- One of two rods that guide a cylinder's tool plate over a 25 mm stroke. Distances are down from the plate's underside.
- Plate: a 25 mm recess, 3 mm deep, takes the rod's end. An M12 bolt reaches 19.5 mm into it.
- Bronze bush: bore 24.95 mm once fitted, 50 mm long. It lies at 18 to 68 mm retracted and 43 to 93 mm extended. About 0.05 mm of play is wanted.
- Behind the machine's body the rod may reach 121 mm when retracted.
- Load: 149 N sideways, 16 mm above the plate's underside.
- Greased, with a felt wiper; dusty air, up to 500 mm/s.
- 10,000 a year.

Strength is no issue: at full stroke the load acts 59 mm from the bush, and 149 x 59 N mm on a 24.86 mm rod gives 6 MPa. Wear and fit decide. I use C45, ground to 24.86 mm and hard chromed to 24.90 mm, then polished for the bronze and the felt.

The rod has one diameter from end to end, with no shoulder. It can therefore be cut from bright bar and ground centreless, which suits 10,000 a year. The plate's recess locates it, and the bolt pulls it against the recess's floor.

It is 118.5 mm long: 3 mm in the recess and 115.5 mm below the plate, inside the 121 mm allowed. At full stroke it still reaches 22.5 mm past the bush, so the whole bearing is always in use. The M12 thread is 23 mm deep, 3.5 mm more than the bolt needs. Chamfers of 1 mm lead the rod through bush and felt.

CAD program (FreeCAD, mm):

```python
"""Guide rod. Its free end is on z = 0; the plate's underside is at z = 115.5."""

import math
import FreeCAD as App
import Part
from FreeCAD import Vector

GUIDE_D = 25
GUIDE_UNDER = 0.14  # the rod is ground this much under the bush's bore of 25 before fitting: chrome takes 0.04, the bush closes 0.05 as it is pressed in, the rest is play, needed as body and plate grow unlike with heat
OVERHANG = 34.5  # guide rods behind the body
GAP = 12  # between body and plate
EDGE = 0.4  # broken edges
CARBIDE_POINT = 140
M12 = (12, 1.75, 10.2)
BODY_L = 69
GUIDE_RECESS = 3
BODY_Z = OVERHANG
FRONT_Z = BODY_Z + BODY_L
PLATE_Z = FRONT_Z + GAP
GUIDE_L, GUIDE_CHAMFER = PLATE_Z + GUIDE_RECESS, 1
GUIDE_THREAD, GUIDE_DRILL = 23, 27


def drilled(d, depth, point=CARBIDE_POINT):
    """The room of a blind hole with its drill point, down from z = 0."""
    cone = d / 2 / math.tan(math.radians(point / 2))
    hole = Part.makeCylinder(d / 2, depth, Vector(0, 0, -depth))
    tip = Part.makeCone(0, d / 2, cone, Vector(0, 0, -depth - cone))
    return hole.fuse(tip).removeSplitter()


def tapped(thread, length, depth=0):
    """The room of a countersunk thread, down from z = 0, in a tap drill's hole of that depth."""
    r = thread[0] / 2
    hole = Part.makeCylinder(r, length - EDGE, Vector(0, 0, -length))
    hole = hole.fuse(Part.makeCone(r, r + EDGE, EDGE, Vector(0, 0, -EDGE)))
    if depth:
        hole = hole.fuse(drilled(thread[2], depth))
    return hole.removeSplitter()


rod = Part.makeCylinder((GUIDE_D - GUIDE_UNDER) / 2, GUIDE_L)
rod = rod.makeChamfer(GUIDE_CHAMFER, [e for e in rod.Edges if isinstance(e.Curve, Part.Circle)])
rod = rod.cut(tapped(M12, GUIDE_THREAD, GUIDE_DRILL).translated(Vector(0, 0, GUIDE_L)))

result = rod.removeSplitter()
Part.show(result)
```
